A hose holder is strapped to the round shoulder of a robot arm. A pair of these legs, one on each side of the holder's foot, keeps it at its distance from the arm.

From the shoulder's axis: a rubber liner on the arm ends at about 107 mm radius. The holder's foot is 24 mm thick and begins at 120 mm, with a cross hole for an M5 screw at 130 mm. Its round body is 54 mm across, centred at 168 mm. A thin steel band, 36 mm wide, goes round the liner, and its ears lie on the outsides of the legs. The one screw clamps ears, legs and foot together.

The hose can pull at the holder with about 100 N in any direction, also along the arm. The legs are in plain sight and get wiped with wet cloths. 800 a year.

The hose's push should go into the arm and not into the thin band, so each leg stands on the liner and reaches up past the screw. A flat plate is enough: 3 mm stainless 304, cut by laser and polished, with no bend.

It is 37 mm long. The inner end sits at 106 mm, where a plate 12 mm off the middle meets the liner. The outer end stops at 143 mm, 0.8 mm short of the holder's round body. The width is the band's 36 mm, which gives the pair a broad stance against a pull along the arm. A single 5.5 mm hole at 130 mm takes the clamp screw, and the corners are rounded to 2 mm.

The part in FreeCAD (millimetres):

```python
"""Shoulder clamp leg. Stands on the liner and carries the holder."""

import math
import FreeCAD as App
import Part
from FreeCAD import Vector

SHOULDER_R = 105
HOLDER_D = 54
HOLDER_BASE = 24
HOLDER_FOOT = 48
HOLDER_SCREW = 38


class Clamp:
    """A band clamp: the radius of its link, the band's width, and how far out it holds the hose."""
    def __init__(self, r, width, reach):
        self.r = r
        self.width = width
        self.reach = reach


CLAMPS = {"Shoulder": Clamp(SHOULDER_R, 36, 168)}
CLAMP_LEG_T = 3
LINER_GAP = 1.7
DRAW_SCREW = 16
CLEAR = {3: 3.4, 4: 4.5, 5: 5.5, 6: 6.6, 8: 9, 10: 11, 12: 13.5, 16: 17.5}


def slab(width, depth, radius, z0, z1, at=(0, 0)):
    """A rectangle with round corners, extruded between two heights."""
    box = Part.makeBox(width, depth, z1 - z0, Vector(at[0] - width / 2, at[1] - depth / 2, z0))
    corners = [e for e in box.Edges if e.BoundBox.ZLength > (z1 - z0) / 2]
    return box.makeFillet(radius, corners)


def pierce(shape, points, d, z0, z1):
    for x, y in points:
        shape = shape.cut(Part.makeCylinder(d / 2, z1 - z0 + 2, Vector(x, y, z0 - 1)))
    return shape


def clamp_screws(clamp):
    """One screw carries the holder; where the legs are long, a second draws the band shut."""
    return [clamp.reach - HOLDER_SCREW] + [clamp.r + DRAW_SCREW] * (clamp.reach - HOLDER_FOOT > clamp.r + DRAW_SCREW + 8)


clamp = CLAMPS["Shoulder"]

start, end = math.sqrt((clamp.r + LINER_GAP) ** 2 - (HOLDER_BASE / 2) ** 2), clamp.reach - HOLDER_D / 2 + 2
part = slab(end - start, clamp.width, 2, 0, CLAMP_LEG_T, ((start + end) / 2, 0))
part = pierce(part, [(x, 0) for x in clamp_screws(clamp)], CLEAR[5], 0, CLAMP_LEG_T)

result = part
Part.show(result)
```
